The rear half of the central beam under an elliptical trainer. Measure along its centreline from the rear saddle.

- The beam rises forward at 5.5 degrees. Its rear end butts a saddle plate that slopes down forward at 38 degrees.
- At 563 mm it meets the front half, which falls forward at 7.5 degrees and will copy the section chosen here. The front support is 970 mm from the rear one.
- Two bracket plates are welded to its sides, with their inner faces 80 mm apart.
- At 203 mm a post stands on top, on a plate 96 long and 72 wide that needs flat support. It brings 757 N down and rocks sideways with 106 Nm, at every step.
- M4 x 8 machine screws hold a plastic housing to both sides, at 112 and 540 mm, 6 mm above the centreline.
- Indoors, with some sweat. 10,000 a year.

The brackets fix the width at 80. I take rectangular steel tube, 80 x 30 x 3 in S235, with 4 mm corners, which leave exactly the 72 mm of flat that the post's plate needs.

Plain bending is mild. The rear support carries about 600 N, so the moment under the post is 600 x 0.2 = 120 Nm, and over 6.1 cm3 that is 20 MPa. The wall is chosen for the rocking post, which loads the top and side walls locally at every step, and for the threads: 3 mm holds four turns of M4, so the housing screws need no inserts.

The rear end is mitred 46.5 degrees from square to lie on the saddle. The front end is cut at 6.5 degrees, half of the 13 degree kink, so both halves meet with the same outline. Sawing, drilling and tapping are all it takes before welding. Powder coat follows on the whole frame, with the threads masked.

The part in OpenSCAD (millimetres):

```openscad
// Rear spine.

$fn = 96;

REAR_X = -226;
FRONT_X = 797;
FOOT_SLOPE = 38;
SADDLE_T = 3;
SPINE_SEAT = 31;
SPINE_W = 80;
SPINE_H = 30;
SPINE_RISE = 5.5;
SPINE_FALL = 7.5;
SPINE_WALL = 3;
SPINE_R = 4;

eps = 0.1;

// The two spines rise from seats at equal height and meet at the peak
seat = SPINE_SEAT * cos(FOOT_SLOPE) + SADDLE_T * sin(FOOT_SLOPE);
span = FRONT_X - REAR_X - 2 * seat;
length = span * sin(SPINE_FALL) / sin(SPINE_RISE + SPINE_FALL);

// Mitre angles, from a square cut
start = SPINE_RISE + FOOT_SLOPE - 90;
end = (SPINE_RISE + SPINE_FALL) / 2;

module bar_profile(inset) {
    r = SPINE_R - inset;
    offset(r = r)
        offset(delta = -r)
            square([SPINE_H - 2 * inset, SPINE_W - 2 * inset], center = true);
}

// A rounded tube along X, longer than the spine at both ends.
module tube() {
    translate([-2 * SPINE_H, 0, 0])
        rotate([90, 0, 90])
            linear_extrude(height = length + 4 * SPINE_H)
                difference() {
                    bar_profile(0);
                    bar_profile(SPINE_WALL);
                }
}

// Side view between the two mitres
module mitred() {
    linear_extrude(height = 2 * SPINE_W, center = true)
        polygon([
            [-SPINE_H * tan(start), -SPINE_H],
            [length - SPINE_H * tan(end), -SPINE_H],
            [length + SPINE_H * tan(end), SPINE_H],
            [SPINE_H * tan(start), SPINE_H],
        ]);
}

difference() {
    intersection() {
        tube();
        mitred();
    }
    for (p = [[112, 6], [540, 6]])
        translate(p)
            cylinder(d = 4, h = SPINE_W + 2 * eps, center = true);  // M4
}
```
